Water that leaks past a pump's plunger seals creeps back along the rod toward the oil seal. This part has to throw it off first. It is clamped on the rod and moves with it. Sizes are from the rod's shoulder, positive toward the water (mm).

- Rod: shoulder face 13 across, with a 9.95 spigot through the part
- A flat washer, 18 across, presses on the other side; the plunger's 3,870 N passes through the part to the shoulder
- The part moves inside a sleeve at least 24 across
- At the ends of the stroke the oil seal comes within 4.1 behind, and the sleeve's inner lip within 4.6 ahead
- Wet, up to 60 °C, 1,725 strokes a minute
- 18,000 a year

A thin disc standing out from the rod breaks the water's path, and the stroke shakes the drops off its rim. Stamped 304 stainless, 0.5 mm thick, won't rust and costs little.

The disc is 22 mm across, which leaves 1 mm to the sleeve all round. The outer rim is bent 30 degrees toward the water, so drops are caught and thrown away from the oil seal. The bend starts outside the 18 mm washer, so the clamped part stays flat.

The 10.2 mm hole slips over the spigot. Between the hole and the shoulder's edge there are 51 mm² of contact, so the plunger's force presses with 3,870 / 51 = 76 MPa, plus the clamping. Flat sheet takes that in plain compression.

The part in OpenSCAD (millimetres):

```openscad
// Slinger.

$fn = 96;

SLINGER_D = 22;
SLINGER_T = 0.5;
WASHER_HOLE_D = 10.2;
PLUNGER_D = 18;
SLOPE_ANGLE = 30;
BEND_R = 1.5;  // on the underside
BEND_STEPS = 8;

hole_r = WASHER_HOLE_D / 2;
rim_r = SLINGER_D / 2;
corner_r = PLUNGER_D / 2 + 0.5;
rim_z = (rim_r - corner_r) * tan(SLOPE_ANGLE);

// The bend's two arcs share a centre at (bend_x, BEND_R)
bend_x = corner_r - BEND_R * tan(SLOPE_ANGLE / 2);
top_bend_r = BEND_R - SLINGER_T;

// Point on a bend arc of radius r, at angle a from the flat
function bend_point(r, a) = [bend_x + r * sin(a), BEND_R - r * cos(a)];

rotate_extrude()
    polygon(concat(
        [[hole_r, 0]],
        [for (i = [0 : BEND_STEPS]) bend_point(BEND_R, SLOPE_ANGLE * i / BEND_STEPS)],
        [[rim_r, rim_z], [rim_r, rim_z + SLINGER_T / cos(SLOPE_ANGLE)]],
        [for (i = [BEND_STEPS : -1 : 0]) bend_point(top_bend_r, SLOPE_ANGLE * i / BEND_STEPS)],
        [[hole_r, SLINGER_T]]
    ));
```
